Two open cups of coloured sugar stand in the deck of a candy machine, and each needs a loose lid: 2,000 a year. The cup's mouth is 83.4 mm across inside and narrows by 2° a side; its flat flange is 91 mm across. A metal foot plate on the deck ends 48 mm from the cup's axis. The operator lifts the lid with one sticky hand, many times an hour, and should see the colour and level without lifting it. Lids are washed often, and sugar dust must not settle in the cup.

Seeing the sugar calls for a clear plastic, and SAN is clear, stiff and easily moulded. The wall of top and knob is about 2 mm, and the knob is hollow from below so that it has no thick core to sink.

The brim is 92 mm across, which covers the cup's flange and stays 2 mm clear of the foot plate. Below it a 4 mm deep spigot, 82.4 mm across, drops into the mouth with 0.5 mm of play all round. That centres the lid but lets it lift off without sticking.

From the brim the top rises toward the middle, so rinsing water runs off. The knob is 17 mm across and stands 22 mm above the flange, enough for two fingers and a thumb. It has a shallow dimple on top. The mould parts under the brim and is gated at the edge, away from the view into the cup.

The part in CadQuery (millimetres):

```python
"""Well lid."""

import cadquery as cq

WELL_R = 43
LID_R, LID_T, LID_RISE, LID_SPIGOT, KNOB_R, KNOB_TOP, KNOB_DIMPLE = 46, 2, 6, 4, 8.5, 22, (4, 0.4)
SUGAR_CUP_R = WELL_R - 0.3
SUGAR_CUP_T = 1
LID_SPIGOT_R = SUGAR_CUP_R - SUGAR_CUP_T - 0.5


def lathed(points, rounds=None):
    """A solid of revolution about z through (r, z) points; rounds gives a radius for some of them, by index."""
    half = cq.Sketch().polygon([*points, points[0]])
    for k, radius in (rounds or {}).items():
        half = half.reset().vertices(cq.selectors.NearestToPointSelector((*points[k], 0))).fillet(radius)
    return cq.Workplane("XZ").placeSketch(half.reset()).revolve(360, (0, 0, 0), (0, 1, 0))


spigot, knob, (dimple, deep) = LID_SPIGOT_R, KNOB_R - LID_T, KNOB_DIMPLE

result = lathed([(0, KNOB_TOP - deep), (dimple / 2, KNOB_TOP), (KNOB_R - 0.3, KNOB_TOP), (KNOB_R, LID_RISE + LID_T), (spigot - 2, LID_T + 1), (LID_R - 0.1, LID_T), (LID_R, 0), (spigot, 0), (spigot - 0.1, -LID_SPIGOT),
               (spigot - 1.1, -LID_SPIGOT), (spigot - 1.3, 1), (knob, LID_RISE), (knob - 0.3, KNOB_TOP - LID_T), (0, KNOB_TOP - LID_T)], {2: 1.5, 3: 1, 5: 1.2, 11: 2})
```
